- Ties the front and rear rails of a cabinet's base frame together, and holds the cabinet's floor board at the middle of its depth.
- Datum: the centre of this part's top face.
- The two base rails are 25 mm thick, level with that face, and stand 216 mm apart. Each has two holes facing this part, 8 mm across and 21 mm deep, 32 mm apart and 12.5 mm down.
- The floor board lies on top. It is 16 mm thick, with one 2.8 mm pilot hole, 12.5 mm deep, at the datum. It swells in depth by about 3 mm over the year and must be free to do so evenly to front and rear.
- A splayed leg beside it twists the base rail with up to 7 N·m, about the cabinet's length.
- Nothing may stick out below.
- 1,200 a year.

One screw at the centre holds the floor board, so the board can grow equally to front and rear. It is a 4 x 35 screw, with its head sunk 2 mm into the underside, and reaches 12 mm into the board.

The rail is sawn acacia, 216 x 60 x 25 mm, with the grain from front to rear, so the distance between the base rails hardly changes. Its thickness matches the base rails.

Two glued 8 x 40 dowels at each end take the leg's twist. With about 10 mm between the dowels and the pressed edge, 7 N·m pulls 350 N on each. Spread over 20 mm of glued length, that is about 0.7 MPa. The width of 60 mm leaves 14 mm from each dowel's centre to the rail's edge. The dowel holes are 21 mm deep, so glue has somewhere to go.

CAD program (OpenSCAD, mm):

```openscad
// Cross rail, as it stands in the cabinet. The origin is the centre of its underside, 25 mm below the datum.

$fn = 96;

DEPTH = 400;
BASE_T = 25;
BASE_SETBACK = 12;
BASE_RAIL_W = 80;
CROSS_RAIL_W = 60;
CROSS_RAIL_L = DEPTH - 2 * (BASE_SETBACK + BASE_RAIL_W);
DOWEL_D = 8;
DOWEL_PITCH = 32;
DOWEL_HOLE = 21;
CLEARANCE = [[3, 3.4], [4, 4.5]];
BASE_SINK = 2;

eps = 0.01;

// Countersunk at z = 0, running up through a thickness t.
module screw_hole(d, t, sunk = 0) {
    head_r = d + sunk;
    translate([0, 0, -eps]) {
        cylinder(h = t + 2 * eps, d = lookup(d, CLEARANCE));
        cylinder(h = head_r + eps, r1 = head_r + eps, r2 = 0);
    }
}

module rail() {
    difference() {
        translate([-CROSS_RAIL_W / 2, -CROSS_RAIL_L / 2, 0])
            cube([CROSS_RAIL_W, CROSS_RAIL_L, BASE_T]);

        screw_hole(4, BASE_T, BASE_SINK);

        for (end = [-1, 1], x = [-DOWEL_PITCH / 2, DOWEL_PITCH / 2])
            translate([x, end * CROSS_RAIL_L / 2, BASE_T / 2])
                rotate([end * 90, 0, 0])
                    translate([0, 0, -eps])
                        cylinder(h = DOWEL_HOLE + eps, d = DOWEL_D);
    }
}

rail();
```
